- Clamps a stop carrier onto the side of an air-cylinder barrel, so that it cannot slide; two jaws per carrier, 8,000 a year in all.
- Datum: barrel centreline and mounting face.
- Barrel: side face at 34.5 mm, with a groove whose mouth is 3.2 mm high, from 15.7 to 18.9 mm, and at least 3 mm deep. Near each end of the barrel, one of the two grooves has a window for laying in switches: from 29 to 69 mm from the end, its mouth is 4.4 mm high, from 15.1 to 19.5 mm.
- Carrier: flat underside at 24 mm height, reaching out to 49 mm, 21 mm long; it rests on top of the barrel.
- Two M4 screws come down through it at 43 mm from the centreline, ±4.75 mm from its middle, about 2 kN each; they end at 15.8 mm height.
- The carrier must hold 343 N along the barrel by grip alone when it stands away from the barrel's end.

The jaw works as a lever: a hook in the groove, a heel under the carrier, and the screws between them. That is one constant section, so it is extruded, sawn to 21 mm and tapped.

The heel is 2.5 mm wide at the outer edge, and the rest of the top lies lower, so the jaw can rock. The heel starts 0.15 mm clear, hence the hook meets its lip first. With 4 kN from the screws, 4.75 mm from the heel and 14.15 mm from heel to hook, the lip gets 4 × 4.75 / 14.15 = 1.3 kN. Two jaws press carrier and barrel together with 2.7 kN. Lips and top faces both rub; at a friction of 0.2 they hold about 1 kN, three times the thrust. This does not hold at the groove's window: the lip there is 0.6 mm higher, and the jaw's top meets the carrier just as the hook gets to it, so that jaw cannot be trusted to grip and about half the hold is lost. The other jaw's 1.34 × 2 × 0.2 = 0.54 kN is still more than the 343 N, but it is all on one side, so the carrier can twist. A steel strip 0.6 mm thick must therefore be laid between hook and lip, along all of the hook that lies in the window: the jaw then sits as it does elsewhere, and has its full hold. Without the strip, the carrier must be clamped either within 8 mm of the barrel's end or at least 69 mm from it.

The hook reaches 1.8 mm into the groove and is 2.4 mm thick. At its root the bending stress is about 1,340 × 1.1 / 20 = 74 MPa, well below yield.

The model, in CadQuery:

```python
"""Clamp jaw. Rocks on its heel, so that the screws draw its hook up against the lip of the side groove."""

import cadquery as cq

lead_in = 0.3
edge_r = 0.5
barrel_w = 69
shoulder_z = 24
switch_z = 17.3
switch_mouth = 3.2
bridge_w = 98
bridge_len = 21
jaw_screw_x = 43
jaw_screw_y = 4.75
jaw_z, jaw_gap, jaw_heel, hook_reach, hook_t = 14.5, 0.6, 2.5, 1.8, 2.4
heel_gap = 0.15  # the hook meets first, and tightening rocks the jaw onto its heel

inner, outer, tip, hook_z = barrel_w / 2 + 0.2, bridge_w / 2, barrel_w / 2 - hook_reach, switch_z + switch_mouth / 2
jaw_section = [
    (inner, jaw_z), (outer, jaw_z), (outer, shoulder_z - heel_gap), (outer - jaw_heel, shoulder_z - heel_gap),
    (outer - jaw_heel - jaw_gap, shoulder_z - jaw_gap), (inner, shoulder_z - jaw_gap),
    (inner, hook_z), (tip, hook_z), (tip, hook_z - hook_t), (inner, hook_z - hook_t),
]

# Four M4 at 2 kN put 2.7 kN on the two lips: at a friction of 0.2 an adjuster holds 1 kN, against 343 N of thrust
jaw = (
    cq.Workplane("XZ")
    .polyline(jaw_section)
    .close()
    .extrude(bridge_len / 2, both=True)
    .edges("|Y")
    .filter(lambda e: e.Center().x > outer - 1 or e.Center().x < tip + 1 or e.Center().z < jaw_z + 1)
    .fillet(edge_r)
    .copyWorkplane(cq.Workplane("XY", origin=(jaw_screw_x, 0, shoulder_z - jaw_gap)))
    .pushPoints([(0, -jaw_screw_y), (0, jaw_screw_y)])
    .cskHole(4, 4 + 2 * lead_in, 90)
)

result = jaw
```
